A figure's head is a hollow wooden box, and this is its cheek on the onlooker's right, the figure's own left. Ten a year. It carries no load beyond an ear that people use to turn the head, at about 3 N.

Take the middle of the panel as datum, x rearward, y up. The front and back plates' inner faces are at x = ±42.5, and the floor and top plates' inner faces at y = ±64. Inside, an upright cleat 98 long runs along the front edge and another along the back edge. Each covers the outer 14 mm of the panel and should be held from sliding while one person drives the screws. Their pilots, for 2.2 mm screws with 4.2 mm heads, are at x = ±37.5, y = ±41.

The ear has a 10 mm spigot, 9 mm long, and belongs at x = 16, y = -2. The head should look hollow from the side, so leave a generous opening above the ear.

The panel ends level with its neighbours' inner faces, so it is 85 x 128 mm. It is 9 mm cedar, light at the top of a figure, and as thick as the ear's spigot is long, so the glue has the full depth.

Each cleat gets a housing 2 mm deep in the inner face, with 0.2 mm of play, so the panel locates itself before it is screwed. Seven millimetres of wood remain under the screw heads.

The housings leave 56.6 mm between them. The opening is a slot 52 mm long and 32 mm high with round ends, centred 37 mm up. It keeps just over 2 mm from each housing at its ends and 11 mm from the top edge. The ear's hole is 10.1 mm for a glued fit and has 7 mm of full-thickness wood to the rear housing.

Housings, slot and holes are all open to the inner face, so the router does everything in one setting.

The model, in FreeCAD:

```python
"""Head side."""

import FreeCAD as App
import Part
from FreeCAD import Vector

HEAD_SCREW_CLEAR = 2.4
GLUE = 0.1  # play of a glued round seat
CLEAT = 14
HOUSING, HOUSING_PLAY, HOUSING_R = 2, 0.2, 2.5  # each cleat is let into both its plates; the cutter runs on at the corners
INSET = 5  # screws from the edge of a plate
PLATE = 9
FACE, HEAD_DEPTH = 128, 85
HEAD_CLEAT_L, HEAD_CROSS_PITCH = 98, 41
EAR_AT = (16, -2)
SPIGOT_D = 10
SIDE_VENT, SIDE_VENT_H = (52, 32), 37
Z = Vector(0, 0, 1)


def grid(xs, ys):
    return [(x, y) for y in ys for x in xs]


def pair(size):
    return (-size, size)


HEAD_END = HEAD_DEPTH / 2 - INSET


def drill(x, y, d):
    """A round hole right through the plate."""
    return Part.makeCylinder(d / 2, PLATE + 2, Vector(x, y, -1))


def vent():
    """The slot through the plate."""
    r = SIDE_VENT[1] / 2
    x = SIDE_VENT[0] / 2 - r
    low, high = SIDE_VENT_H - r, SIDE_VENT_H + r
    a, b = Vector(-x, low, -1), Vector(x, low, -1)
    c, d = Vector(x, high, -1), Vector(-x, high, -1)
    wire = Part.Wire([
        Part.makeLine(a, b),
        Part.Arc(b, Vector(x + r, SIDE_VENT_H, -1), c).toShape(),
        Part.makeLine(c, d),
        Part.Arc(d, Vector(-x - r, SIDE_VENT_H, -1), a).toShape(),
    ])
    return Part.Face(wire).extrude(Vector(0, 0, PLATE + 2))


def housings():
    """What the router takes out of a plate's inner face for its cleats."""
    half = HEAD_CLEAT_L / 2 + HOUSING_PLAY
    inner = HEAD_DEPTH / 2 - CLEAT - HOUSING_PLAY
    outer = HEAD_DEPTH / 2 + 1
    a, b = Vector(inner, -half, -HOUSING), Vector(outer, -half, -HOUSING)
    c, d = Vector(outer, half, -HOUSING), Vector(inner, half, -HOUSING)
    e = Vector(inner, half - 2 * HOUSING_R, -HOUSING)
    f = Vector(inner, -half + 2 * HOUSING_R, -HOUSING)
    wire = Part.Wire([
        Part.makeLine(a, b),
        Part.makeLine(b, c),
        Part.makeLine(c, d),
        Part.Arc(d, Vector(inner - HOUSING_R, half - HOUSING_R, -HOUSING), e).toShape(),
        Part.makeLine(e, f),
        Part.Arc(f, Vector(inner - HOUSING_R, -half + HOUSING_R, -HOUSING), a).toShape(),
    ])
    housing = Part.Face(wire).extrude(Vector(0, 0, 2 * HOUSING))
    return [housing, housing.rotated(Vector(0, 0, 0), Z, 180)]


side = Part.makeBox(HEAD_DEPTH, FACE, PLATE, Vector(-HEAD_DEPTH / 2, -FACE / 2, 0))
side = side.cut(vent())
side = side.cut(drill(*EAR_AT, SPIGOT_D + GLUE))
for housing in housings():
    side = side.cut(housing)
for x, y in grid(pair(HEAD_END), pair(HEAD_CROSS_PITCH)):
    side = side.cut(drill(x, y, HEAD_SCREW_CLEAR))

result = side
Part.show(result)
```
